A camera pod hangs on the left of a tilting head, and sun on its body and window spoils the picture. Design its sun shield; 60 a year.

Datum: the pod's centre. Forward is toward the window, outward is away from the head.

- Pod: a 108 mm circle with flats at 49 mm either side. Its front ends 84 mm forward and its rear 80 mm back.
- Two M3 threads in the outer flat, 45 mm forward and back, 10 mm below centre.
- The head's housing has a flat face 52 mm inward. The pod tilts ±60° beside it.
- The lens is 36 mm across, 75 mm forward. Its view must stay free to 30° off the axis.
- Air must pass between shield and pod.
- Outdoors, and touched by hands.

One strip of 5052-H32, 1.5 mm thick, is laser-cut, rolled over the pod and left flat down the outer side, where two M3 x 10 screws hold it on spacers 5 mm long, so that tightening can't pull it in. The shield itself needs no second piece and no weld.

The roll has a 54 mm inside radius about a centre 4.5 mm above the pod's. That leaves 4.5 mm of air over the top and 5 mm beside the outer flat. Between the two, at the pod's upper outer corner, the gap narrows to just under 2 mm; the air passes mainly lengthwise, through the open ends.

It wraps 142° from the outer side. Taken to 180° it would reach 55.5 mm inward and strike the housing; as it is, its inner edge, with the 4 mm flat that rolling leaves, stays nearly 6 mm clear.

The hood reaches 128 mm forward, 44 mm past the pod's front. Seen from the lens's rim, its edges lie at least 34° off the axis. The rear ends at 78 mm. The side hangs to 38 mm below centre, and its front corner is cut back by 30 mm. Tumbling takes off the sharp edges, but would leave the points of three square corners: the side's lower rear one, and the two at the ends of the inner edge. Hands reach them, so they are rounded to 3.5 mm in the blank. That blunts them, and at the inner edge the rounding ends within the 4 mm flat, clear of the roll.

The model, in FreeCAD:

```python
"""Left hood."""

import math
import FreeCAD as App
import Part
from FreeCAD import Vector

SIDES = (1, -1)  # back, forward
CLEAR = {3: 3.4, 4: 4.5, 5: 5.5, 6: 6.6, 8: 9, 10: 11}  # ISO 273 medium clearance holes


def polar(r, angles):
    return [(r * math.cos(math.radians(a)), r * math.sin(math.radians(a))) for a in angles]


HOOD_T, HOOD_R, HOOD_RISE, HOOD_WRAP, HOOD_LOW, HOOD_FRONT, HOOD_REAR, HOOD_SLANT = 1.5, 54, 4.5, 142, -38, -128, 78, 30
HOOD_SCREWS = [(s * 45, -10) for s in SIDES]


def bore(shape, x, points, d, depth):
    """Round holes that go in from a plane, against its normal."""
    holes = [Part.makeCylinder(d / 2, depth, Vector(x, y, z), Vector(-1, 0, 0)) for y, z in points]
    return shape.cut(holes)


HOOD_LIP = 4  # the flat that the rolls leave at the inner edge
HOOD_CORNER = 3.5  # hands reach the corners; the rounding stays within the lip


def make_left_hood():
    """A sun shield rolled over the pod and hanging down its outer side, +x."""
    angles = (0, HOOD_WRAP / 2, HOOD_WRAP)
    outer = [Vector(x, HOOD_FRONT, HOOD_RISE + z) for x, z in polar(HOOD_R + HOOD_T, angles)]
    inner = [Vector(x, HOOD_FRONT, HOOD_RISE + z) for x, z in polar(HOOD_R, angles)]
    x, z = polar(HOOD_LIP, [HOOD_WRAP + 90])[0]
    lip = Vector(x, 0, z)
    low_inner = Vector(HOOD_R, HOOD_FRONT, HOOD_LOW)
    low_outer = Vector(HOOD_R + HOOD_T, HOOD_FRONT, HOOD_LOW)
    profile = Part.Wire([
        Part.LineSegment(low_inner, low_outer).toShape(),
        Part.LineSegment(low_outer, outer[0]).toShape(),
        Part.Arc(*outer).toShape(),
        Part.LineSegment(outer[2], outer[2] + lip).toShape(),
        Part.LineSegment(outer[2] + lip, inner[2] + lip).toShape(),
        Part.LineSegment(inner[2] + lip, inner[2]).toShape(),
        Part.Arc(inner[2], inner[1], inner[0]).toShape(),
        Part.LineSegment(inner[0], low_inner).toShape(),
    ])
    hood = Part.Face(profile).extrude(Vector(0, HOOD_REAR - HOOD_FRONT, 0))

    slant = Part.makePolygon([
        Vector(-2 * HOOD_R, HOOD_FRONT, 0),
        Vector(-2 * HOOD_R, HOOD_FRONT, HOOD_LOW),
        Vector(-2 * HOOD_R, HOOD_FRONT + HOOD_SLANT, HOOD_LOW),
        Vector(-2 * HOOD_R, HOOD_FRONT, 0),
    ])
    hood = hood.cut(Part.Face(slant).extrude(Vector(4 * HOOD_R, 0, 0)))

    corners = [e for e in hood.Edges if e.Length < 2 * HOOD_T and max(e.CenterOfMass.y, e.CenterOfMass.z) > 1]  # the three square corners
    hood = hood.makeFillet(HOOD_CORNER, corners)
    return bore(hood, HOOD_R + HOOD_T, HOOD_SCREWS, CLEAR[3], HOOD_T)


result = make_left_hood()
Part.show(result)
```
